When a palm-sized drone ends up on its back, this part must meet the ground before the cooling fan does. Datum: top face of the circuit board that it stands on, middle of the motor square; z up, nose towards −y, mm.

- Fixing: M2 cap screws from above, heads 3.8 across, at (±40.3, −17) and (±40.3, 25.5). The board is 1.6 thick, with side edges at x ±43.
- Keep clear of the fan, top at z 17.6 near the middle, and of the camera, top at z 12.4 from y −38 to −25.5.
- Plugs leave the board sideways between y −13 and 22, on both flanks.
- A battery plug, 10.2 wide, hangs at x 46.6 from y 4 to 16, top at z 8. Shield it from a knock from above.
- Load: the whole aircraft, 3 N, on any one corner.
- Dry outdoor use up to 40 °C. Twenty are needed a year.

A frame on four posts, with bars over the fan, answers this: it leaves the fan its air and the flanks free for plugs. At 20 a year it is printed in PETG, upside down on its flat top, so that the layers run along the rails.

The frame measures 92 x 67 mm and tops out at 23.1 mm, 5.5 mm above the fan. With its top 1 mm above the fan and nothing across it, it would do on flat ground only: a stone that stands more than 1 mm into the 85 x 60 mm opening would meet the fan first. So four bars, 2 mm wide and 3.5 mm deep, run from the front rail to the rear one at x ±5 and ±15, and leave gaps of 8 mm over the fan. A round stone 12 mm wide, with the whole 3 N on it, shared by two bars, wedges them apart with 1.5 N × 4.4 / 4.1 = 1.6 N each. Held at their ends by the rails, at 2000 MPa, they each give way by 1.6 N × (60 mm)³ / (192 × 2000 MPa × 2.3 mm⁴) = 0.4 mm, and the stone dips 6 mm − √(6² − 4.4²) mm = 1.9 mm into the gap. Downward, with all ends taken as free, the bars sag 1.5 N × (60 mm)³ / (48 × 2000 MPa × 7.1 mm⁴) = 0.5 mm and the rails 1.5 N × (85 mm)³ / (48 × 2000 MPa × 11.6 mm⁴) = 0.8 mm: 1.3 mm together. Dip and sag take 3.2 mm of the 5.5 mm, so the fan stays clear. A stone or stalk narrower than 8 mm can still reach it, and so can a sharp tip, or a round stone of 8 to 12 mm that forces the bars apart. The frame's rails are 3.5 mm square. The worst corner is in front, 14 mm ahead of the post: 3 N × 14 mm / 6.5 mm³ = 6 MPa, with the rail's chamfers taken off. A gusset there stiffens the joint.

Each post ends in a foot 2.4 mm thick. Two cheeks of 1.3 mm brace foot and post, and leave 4.4 mm between them for the 3.8 mm screw head. The posts reach 1 mm down round the board's edge with 0.2 mm play, which places the guard before its screws go in.

A tab 10 mm long and 15 mm wide stands out over the battery plug, from y 2.5 to 17.5. It covers the plug's whole 12 mm length, with 1.5 mm to spare at each end. A 4 mm tab over the plug's front would cover only 2.5 mm of it, and leave the rest open to a knock from above.

CAD program (build123d, mm):

```python
"""Guard. Origin at the level of its feet."""

from build123d import *

SIDES = (-1, 1)
POST_YS = (-17, 25.5)  # middles of the guard's posts
DECK_Z = 49.5
BOSS_X = 38
GUARD_SCREW_X = 40.3
POSTS = [(sx * GUARD_SCREW_X, y) for sx in SIDES for y in POST_YS]
WASHER_T = 0.3
CARRIER_X, CARRIER_FRONT, CARRIER_REAR, CARRIER_T = 43, -22, 29, 1.6
CARRIER_NOSE_X, CARRIER_R = 35, 2  # beyond this its front edge steps back to the guard's posts
CARRIER_Z = DECK_Z + WASHER_T
CARRIER_TOP = CARRIER_Z + CARRIER_T
GUARD_X, GUARD_FRONT, GUARD_REAR, GUARD_TOP = 46, -34.5, 32.5, 74.5
GUARD_RAIL, GUARD_EDGE = 3.5, 0.6
GUARD_POST_W, GUARD_FOOT_T, GUARD_CHEEK, GUARD_CHEEK_TOP, GUARD_GUSSET = 7, 2.4, 1.3, 65.5, 2.5
GUARD_LIP, GUARD_PLAY = 1, 0.2  # the posts reach down round the carrier's corners
GUARD_BAR_XS, GUARD_BAR_W = (-15, -5, 5, 15), 2  # they keep stones off the fan
TAB_Y, TAB_W, TAB_L = 10, 15, 10


def block(x0, y0, z0, x1, y1, z1):
    """A box between two corners."""
    return Solid.make_box(abs(x1 - x0), abs(y1 - y0), abs(z1 - z0), Plane((min(x0, x1), min(y0, y1), min(z0, z1))))


def carrier_plan():
    step = POST_YS[0] - GUARD_POST_W / 2
    half = [(CARRIER_NOSE_X, CARRIER_FRONT), (CARRIER_NOSE_X + step - CARRIER_FRONT, step), (CARRIER_X, step), (CARRIER_X, CARRIER_REAR)]
    with BuildSketch() as plan:
        Polygon(*half, *[(-x, y) for x, y in half[::-1]], align=None)
        fillet(plan.vertices(), CARRIER_R)
    return plan.sketch


top, inner = GUARD_TOP - CARRIER_TOP, GUARD_X - GUARD_RAIL
under, carrier = top - GUARD_RAIL, offset(carrier_plan(), GUARD_PLAY)
with BuildPart() as guard:
    with BuildSketch(Plane.XY.offset(under)):
        with Locations((0, (GUARD_FRONT + GUARD_REAR) / 2)):
            Rectangle(2 * GUARD_X, GUARD_REAR - GUARD_FRONT)
            Rectangle(2 * inner, GUARD_REAR - GUARD_FRONT - 2 * GUARD_RAIL, mode=Mode.SUBTRACT)
        with Locations((GUARD_X + TAB_L / 2, TAB_Y)):
            Rectangle(TAB_L, TAB_W)  # over the battery plug
    extrude(amount=GUARD_RAIL)
    chamfer(guard.edges().group_by(Axis.Z)[-1], GUARD_EDGE)
    for x in GUARD_BAR_XS:  # after the chamfer, which would widen the gaps between them
        add(block(x - GUARD_BAR_W / 2, GUARD_FRONT + GUARD_RAIL / 2, under, x + GUARD_BAR_W / 2, GUARD_REAR - GUARD_RAIL / 2, top))
    for s in SIDES:
        for y in POST_YS:
            y0, y1 = y - GUARD_POST_W / 2, y + GUARD_POST_W / 2
            with BuildSketch(Plane.YZ.offset(s * GUARD_X)):
                Polygon((y0, -GUARD_LIP), (y1, -GUARD_LIP), (y1, under), (y0 - GUARD_GUSSET, under), (y0, under - GUARD_GUSSET), align=None)
            extrude(amount=GUARD_RAIL, dir=(-s, 0, 0))
            add(block(s * BOSS_X, y0, 0, s * inner, y1, GUARD_FOOT_T))
            cheek = top - GUARD_EDGE if y > 0 else GUARD_CHEEK_TOP - CARRIER_TOP
            for edge, way in ((y0, 1), (y1, -1)):
                with BuildSketch(Plane.XZ.offset(-edge)):
                    Polygon(*[(s * u, v) for u, v in ((inner, 0), (inner, cheek), (GUARD_SCREW_X, cheek - inner + GUARD_SCREW_X), (GUARD_SCREW_X, GUARD_FOOT_T + 3),
                                                      (BOSS_X, GUARD_FOOT_T + 0.4), (BOSS_X, 0))][::s], align=None)
                extrude(amount=GUARD_CHEEK, dir=(0, way, 0))
    extrude(carrier, GUARD_LIP, dir=(0, 0, -1), mode=Mode.SUBTRACT)
    with Locations(*POSTS):
        Hole(2.4 / 2)

result = guard.part
```
